- Carries a survey camera in the belly of a drone. The camera is fitted to it on the bench, and both go in together from above.
- Datum: the lens axis, at the height of the supports.
- Camera: 100 x 100 mm in plan, four M5 fixings on an 84 mm square, looking down through a clear 80 mm circle.
- Supports below, all level: a ring of 96 mm outside diameter round the lens, with an M4 thread 60 mm to each side; and two rails 10 mm wide, 60 mm to each side, with M4 threads 45, 64 and 83 mm behind the axis.
- Load: 5 kg at 2.5 g, 125 N.
- The hatch opening above is 184 mm wide, and reaches 70 mm ahead of the axis and 202 mm behind.
- 40 a year, used outdoors.

A flat plate does this job, and at 40 a year laser cutting needs no tool. Phenolic laminate is stiff and light and stands damp.

- **Outline 140 x 154 mm**, from 56 mm ahead of the lens axis to 98 mm behind. It spans both rails and passes the hatch opening.
- **2 mm thick.** Each camera screw carries about 31 N and lies 11 mm outside the supporting ring. Over a strip 23 mm wide that gives 31 x 11 / (23 x 2² / 6) = 22 MPa, low for this laminate.
- **An 80 mm hole** leaves the lens its full view.
- **Six 4.5 mm holes** for M4: two beside the lens, and four on the rails at 45 and 83 mm. All lie 60 mm out, so a driver reaches them beside the 100 mm camera.
- **Four 5.5 mm holes** on the 84 mm square take the camera.

The model, in CadQuery:

```python
"""Payload floor. The survey sensor is screwed to it on the bench, and goes in with it.

The brief's datum, the lens axis at the height of the supports, lies at x 0, y -278, z 13; ahead is toward -y, and up is +z
"""

import cadquery as cq

THIN = 2
RAIL_X = 60
FLOOR_Z = 13
FLOOR_HALF = 70
FLOOR_END = -180
HOLE_PITCH = 19
SENSOR_PITCH = 84
PAYLOAD_Y = -278
FLOOR_RAIL = (-90.5, 322, 16)  # middle, length and number of holes
WINDOW_D = 80

RAIL_HOLES = [(k - (FLOOR_RAIL[2] - 1) / 2) * HOLE_PITCH for k in range(FLOOR_RAIL[2])]
FLOOR_SCREWS = [(x, FLOOR_RAIL[0] + RAIL_HOLES[1] + y) for x in (RAIL_X, -RAIL_X) for y in (-HOLE_PITCH, HOLE_PITCH)]
WINDOW_INSERTS = [(x, PAYLOAD_Y) for x in (RAIL_X, -RAIL_X)]

front = PAYLOAD_Y - 56
part = (
    cq.Workplane("XY", origin=(0, (front + FLOOR_END) / 2, FLOOR_Z))
    .rect(2 * FLOOR_HALF, FLOOR_END - front)
    .extrude(THIN)
    .edges("|Z")
    .fillet(6)
    .faces(">Z")
    .workplane(origin=(0, PAYLOAD_Y, 0))
    .hole(WINDOW_D)
    .rarray(SENSOR_PITCH, SENSOR_PITCH, 2, 2)  # the sensor's M5 screws
    .hole(5.5)
    .faces(">Z")
    .workplane(origin=(0, 0, 0))
    .pushPoints(FLOOR_SCREWS + WINDOW_INSERTS)
    .hole(4.5)
)

result = part
```
